- 75 a year, three to a robot, all alike.
- The piece spans a welded hull between its side walls and ties them together. One holds a battery down; two carry the electronics plate.
- Datum: the middle of the span. The walls' inner faces lie 227.2 mm to each side, and welding may shift them by a millimetre or so. Each wall has one 9 mm hole for it. An M8 screw 30 mm long comes in through each hole from outside, with 14.3 mm of metal between its head and the wall's inner face.
- The electronics, about 7 kg, stand on four rubber buffers with M6 studs 12 mm long, two on each rail, 192 mm to either side of the middle.
- The battery weighs 13.5 kg and bears up against the middle 310 mm through a foam pad 24 mm wide. Allow for a 3 g jolt, or 400 N.
- Dry, inside a closed hull.

A straight member with threads at its ends and on one face needs no more than square bar. I saw 19.05 mm 6061-T6 to 452.5 mm and tap it in a jig.

That length leaves 1 mm at each wall. Shims fill it, so the rail suits the hull as welded and does not pull the walls in.

The battery case sets the strength. With 400 N spread over the middle 310 mm, the bending moment is 200 N × 149 mm = 30 N m. The bar's modulus is 19.05³ / 6 = 1,152 mm³, which gives 26 MPa.

Each end has an M8 thread 18 mm deep. Two M6 threads, 14 mm deep, lie 192 mm from the middle and take the 12 mm studs; their drilled holes stop 1.55 mm short of the far face. The battery rail has them too and leaves them empty, so one piece serves all three places.

CAD program (CadQuery, mm):

```python
"""Cross rail. Ties the hull's side walls together, over shims picked to suit the hull as welded, and holds a battery down or the electronics up"""

import math
import cadquery as cq

T5 = 4.76
PITCH = {2.5: 0.45, 3: 0.5, 4: 0.7, 5: 0.8, 6: 1, 8: 1.25, 10: 1.5, 12: 1.75, 16: 2}
HULL_HALF = 232
WALL_IN = HULL_HALF - T5
RAIL = 19.05
RAIL_SHIM = 1
RAIL_HALF = WALL_IN - RAIL_SHIM
CENTRE = [(0, 0)]


def top(z):
    return cq.Plane((0, 0, z), (1, 0, 0), (0, 0, 1))


def flank(y):
    """A face that looks along y, away from the middle; its x is the piece's x."""
    return cq.Plane((0, y, 0), (1, 0, 0), (0, math.copysign(1, y), 0))


def tapped(body, face, spots, m, depth):
    """Blind threads, with the core hole running on under them."""
    d = round(m - PITCH[m] + 0.001, 1)
    core_depth = depth + 2 * PITCH[m]
    hole = (
        cq.Workplane("XZ")
        .polyline(
            [
                (0, 0),
                (m / 2, 0),
                (m / 2, -depth),
                (d / 2, -depth),
                (d / 2, -core_depth),
                (0, -core_depth - 0.3 * d),
            ]
        )
        .close()
        .revolve(360, (0, 0), (0, 1))
        .val()
    )
    holes = (
        cq.Workplane(face)
        .pushPoints(spots)
        .eachpoint(lambda loc: hole.moved(loc), useLocalCoordinates=True)
    )
    for tool in holes.vals():
        body = body.cut(cq.Workplane(obj=tool))
    return body


MOUNT_Y = 192

rail = cq.Workplane("XY").box(RAIL, 2 * RAIL_HALF, RAIL)
for y in (-RAIL_HALF, RAIL_HALF):
    rail = tapped(rail, flank(y), CENTRE, 8, 18)
rail = tapped(rail, top(RAIL / 2), [(0, -MOUNT_Y), (0, MOUNT_Y)], 6, 14)

result = rail
```
